- Seals a spinning shaft to a tub floor while the shaft sways a few millimetres and sinks by 2 mm.
- Datum: the top face of the floor's collar, z = 0, on the shaft's axis.
- The collar's face runs from 80.3 to 86.7 mm in diameter. A clamp ring with an 81 mm bore comes down to z = 2.25 over it.
- Screw bosses stand outside, from 45.7 mm of radius.
- To be held and centred on the 14 mm shaft: an oil-filled bronze bush, 22 mm in diameter, from z = -8 to 10, and a 14 × 22 × 7 shaft seal above it, up to z = 17.
- The basket's hub turns overhead at z = 22, or 20 when loaded.
- Soapy water above, oil from the bush inside.
- Yearly need: 200,000.

Oil from the bush rules out natural rubber and EPDM, which swell in it, so this is NBR, moulded in one piece.

The rim is 3 mm thick and reaches 45 mm of radius, just inside the bosses. The clamp ring squeezes it by a quarter, to 2.25 mm, which seals without glue.

Between rim and shaft the wall is about 2 mm thick and makes one fold, 13 mm high. The fold rolls when the shaft sways, where a flat disc would have to stretch.

The sleeve in the middle has a 21.3 mm bore, so it grips bush and seal by 0.35 mm a side. A shoulder above the seal and a small bead under the bush keep both in place, and the bead lets them snap in from below. The sleeve ends at z = 19, which leaves 1 mm under a loaded hub. That is tight, and the first thing to check on a full basket.

The model, in CadQuery:

```python
"""Bellows. A rim, one fold, and a sleeve that holds the shaft seal and the bush between a shoulder and a bead. z = 0 lies on the tub's collar."""

import cadquery as cq

BUSH_Z = 290
BUSH_L = 18
BUSH_D = 22
SHAFT_SEAL_H = 7
SEAL_Z = 298


def outline(corners, radius=0):
    """A closed outline through corners (u, v) or (u, v, radius)."""
    points = [c[:2] for c in corners]
    sketch = cq.Sketch().polygon(points + points[:1])
    for corner in corners:
        if r := corner[2] if len(corner) > 2 else radius:
            nearest = cq.selectors.NearestToPointSelector((corner[0], corner[1], 0))
            sketch = sketch.reset().vertices(nearest).fillet(r)
    return sketch.reset()


grip, foot, top = BUSH_D / 2 - 0.35, BUSH_Z - SEAL_Z, BUSH_Z + BUSH_L + SHAFT_SEAL_H - SEAL_Z
profile = outline([(45, 0), (45, 3), (37, 3, 1), (36, 13, 4), (25.5, 13, 4), (24, foot + 2, 2), (grip + 3.4, foot + 2, 2), (grip + 3, top + 2, 1.5),
                   (grip - 1.2, top + 2), (grip - 1.2, top), (grip, top),
                   (grip, foot), (grip - 0.6, foot), (grip + 0.4, foot - 1.6), (grip + 3, foot - 1.6), (grip + 3.4, foot), (26, foot, 4), (27.4, 11, 2),
                   (34.1, 11, 2), (35.1, 0, 2)])
bellows = cq.Workplane("XZ").placeSketch(profile).revolve(360, (0, 0, 0), (0, 1, 0))

result = bellows
```
